Four finger linkages each have a rocker made of two equal side plates, 6 mm apart, which a motor's rod swings through 68° to bend the finger. Measured from the rocker's fixed pivot, with Y along the arm and X forward, a bar is pinned at (0, 36) and the rod at (-9.5, 15.3); all pins are 2 mm steel, m6, held in the plates, and the bars between them are 7 mm wide. A parallel link, 8 mm wide and in the same plane, comes as near as 9.8 mm in that swing, centre to centre, and 8.8 mm if the rocker is pushed on to the drive's hard stop. At motor stall a pin carries up to 68 N, shared by the pair. That makes 80 plates a year, worn indoors near the skin.

Each plate takes 34 N on a 2 mm pin. In 2 mm of aluminium that is 34 / (2 × 2) = 8.5 MPa, so thickness is no problem and 6061-T6 can be milled flat and anodised.

The outline is drawn round the three pivots with a 4 mm radius. The arm's front edge then stays 1.8 mm clear of the parallel link in the motor's swing and 8.8 - 8 = 0.8 mm at the hard stop, and 3 mm of metal is left round these three pins. The seats are reamed to 1.98 mm for a press fit.

Pressing alone wouldn't set the gap, so a fourth pin at (-5.5, 25) carries a 6 mm spacer sleeve, on which both plates are pressed home. It lies behind the arm, away from the bar, which swings in front. Edges are chamfered 0.3 mm.

CAD program (CadQuery, mm):

```python
"""Upper cheek."""

from math import cos, radians, sin
import cadquery as cq

PIN_SEAT = 1.98
EDGE = 0.3
ARM = 36
LINK_R = 4
CHEEK_T = 2
ROCKER, ROCKER_LEAN = 18, 32  # the rod's pin on the upper cheek
CHEEK_SPACER = (-5.5, 25)


def polar(length, angle):
    """A point in a chain's plane; the angle counts from upright toward the fingertips."""
    return (length * sin(radians(angle)), length * cos(radians(angle)))


ROD_PIN = polar(ROCKER, -ROCKER_LEAN)
UPPER_PINS = [(0, 0), (0, ARM), ROD_PIN, CHEEK_SPACER]

plate = (
    cq.Workplane("XY", origin=(0, 0, -CHEEK_T / 2))
    .polyline(UPPER_PINS[:3])
    .close()
    .offset2D(LINK_R)
    .extrude(CHEEK_T)
    .faces("|Z")
    .edges()
    .chamfer(EDGE)
    .faces(">Z")
    .workplane(origin=(0, 0, 0))
    .pushPoints(UPPER_PINS)
    .hole(PIN_SEAT)
)

result = plate
```
